This gear turns a finger, or swings the thumb, of a powered prosthetic hand. It must also slip on its axle when the finger is forced.

Along the axle, from the gear's mid plane:
- The worm is single-start and right-handed, of hardened steel, module 0.5, pressure angle 25 degrees, pitch diameter 6.0 mm. Its axis is 8.0 mm away, and the ratio is 20:1.
- The axle's seat tapers 1:5, from 6.4 mm at +1.7 mm down to 5.82 mm at −1.2 mm.
- Two disc springs, 8.0 mm outside, press toward +. Their rim stands at −1.4 mm and must stay centred. They push with 650 N.
- The housing's bore is 11.4 mm, with a wall at +1.8 mm. The gear must be able to follow 0.2 mm of wear toward it.

Torque is up to 0.47 Nm rated and 1.15 Nm at stall; slip comes at 2.5 Nm. It runs in grease. Yearly need: 1,500.

At slip the teeth carry 2.5 Nm / 5.02 mm = 500 N, a lot for module 0.5. The wheel is therefore 42CrMo4, hardened after cutting, and blackened, which helps it run in against the steel worm.

- Twenty teeth give an outside of 11.0 mm, which clears the 11.4 mm bore.
- The flanks are throated: they wrap the worm and touch it along a line instead of at a point. Each gap is cut singly to that form.
- The width is 3.2 mm, so the face stands at +1.6 mm and leaves the 0.2 mm for wear. The teeth need a backlash of 0.10 mm for that travel: 0.2 mm off centre, their gaps close on the worm by up to 0.10 mm at the gear's − edge, where the play is 0.11 mm. With a backlash of 0.03 mm the play there would be 0.04 mm, and they would bind after about 0.08 mm. The price is that the gear can rock by 1.1 degrees, and that its teeth are 0.07 mm thinner.
- The bore has the axle's 1:5 taper and is 0.013 mm smaller, so the springs stretch the wheel onto its seat. It is ground after hardening, because slip torque depends on that contact. About 1.3 mm of steel remains between bore and tooth gaps.
- A recess 8.2 mm across and 0.2 mm deep centres the springs.

The model, in CadQuery:

```python
"""Worm wheel."""

import math
import cadquery as cq

GAP = 0.1
MODULE, TEETH, PRESSURE, BACKLASH, CROWN = 0.5, 20, 25, 0.10, 0.002  # with less backlash the throated teeth bind before the take-up is used
WORM_PITCH_D = 6.0
WORM_D = WORM_PITCH_D + 2 * MODULE
WORM_ROOT = WORM_PITCH_D - 2.5 * MODULE
HELIX = math.degrees(math.asin(MODULE / WORM_PITCH_D))  # under 5 degrees: the grip holds without current
LEAD = math.pi * MODULE / math.cos(math.radians(HELIX))
GROOVE_TIP, GAP_FLOOR = 0.2, 0.47
WHEEL_W = 3.2
WHEEL_X = -3.2
FINGER_DISC_D = 8.0  # DIN EN 16983
CONE_D, CONE_TAPER, CONE_GRIP, TAKE_UP = 6.4, 0.2, 0.013, 0.2  # the wheel stretches by the grip, and may follow wear by the take-up
DISC_RECESS = 0.2
WEB_X, DISC_X = WHEEL_X + WHEEL_W / 2 + TAKE_UP, WHEEL_X - WHEEL_W / 2 + DISC_RECESS
CONE_X = (DISC_X + TAKE_UP, WEB_X - GAP)


def polar(r, degrees):
    return r * math.cos(math.radians(degrees)), r * math.sin(math.radians(degrees))


def turned(profile):
    """A piece of revolution about Z from (diameter, z) corners."""
    return cq.Workplane("XZ").polyline([(d / 2, z) for d, z in profile]).close().revolve(360, (0, 0), (0, 1))


def rod(profile):
    return turned([(0, profile[0][1]), *profile, (0, profile[-1][1])])


def wheel_pitch_d(teeth):
    return teeth * LEAD / math.pi


def gap_flanks(teeth, z, count=5):
    """Both flanks of the gap on +X, from its floor outward, as the worm's thread rolls them at z from mid face."""
    pitch, centres, slope, rise = wheel_pitch_d(teeth) / 2, (teeth * MODULE + WORM_PITCH_D) / 2, math.tan(math.radians(PRESSURE)), LEAD / (2 * math.pi)
    crest, floor = (centres - math.sqrt(r**2 - z**2) for r in (WORM_D / 2, WORM_D / 2 + MODULE / 4))
    middle, flanks = z * math.tan(math.radians(HELIX)), []
    for side in (-1, 1):
        flank = [(floor, middle + side * GAP_FLOOR / 2)]
        for k in range(count):
            x = crest + (pitch + MODULE - crest) * k / (count - 1)
            r = math.hypot(centres - x, z)
            y = side * ((LEAD - GROOVE_TIP + BACKLASH) / 2 + CROWN * z**2 - (r - WORM_ROOT / 2) * slope) + rise * math.asin(z / r)
            touch = (pitch - x) / (side * slope * (centres - x) / r + rise * z / r**2)
            u, v = polar(math.hypot(x, touch), math.degrees(math.atan2(touch, x) - (touch - y) / pitch))
            flank.append((u, middle + side * max(side * (v - middle), GAP_FLOOR / 2)))
        flanks.append(flank)
    return flanks


def gap_angle(teeth, k):
    return 360 * (k + 0.5) / teeth


def toothed(teeth, width):
    """A right-handed worm wheel about Z, with a tooth on +X; its throated flanks wrap the worm and bear on it along a line."""
    sections = []
    for k in range(-3, 4):
        z = k * (width / 2 + GAP) / 3
        low, high = gap_flanks(teeth, z)
        section = (
            cq.Workplane("XY", origin=(0, 0, z))
            .moveTo(*high[1])
            .lineTo(*high[0])
            .lineTo(*low[0])
            .lineTo(*low[1])
            .spline(low[2:], includeCurrent=True)
            .lineTo(*high[-1])
            .spline(high[-2:0:-1], includeCurrent=True)
            .wire()
        )
        sections.append(section.val())
    gap = cq.Workplane(obj=cq.Solid.makeLoft(sections))

    wheel = cq.Workplane("XY").circle(wheel_pitch_d(teeth) / 2 + MODULE).extrude(width / 2, both=True)
    for k in range(teeth):  # one by one, as neighbouring gaps overlap just outside the wheel
        wheel = wheel.cut(gap.rotate((0, 0, 0), (0, 0, 1), gap_angle(teeth, k)), clean=False)
    return wheel


def cone(d, start, *places):
    """The corners of a clutch cone that narrows from d at start."""
    return [(d - CONE_TAPER * abs(z - start), z) for z in places]


def wheel_bore():
    return cone(CONE_D - CONE_GRIP, CONE_X[1] - WHEEL_X, -WHEEL_W / 2, WHEEL_W / 2)


recess = (
    cq.Workplane("XY", origin=(0, 0, -WHEEL_W / 2))
    .circle(FINGER_DISC_D / 2 + GAP)
    .extrude(DISC_RECESS)
)  # centres the disc springs

result = toothed(TEETH, WHEEL_W).cut(rod(wheel_bore())).cut(recess)
```
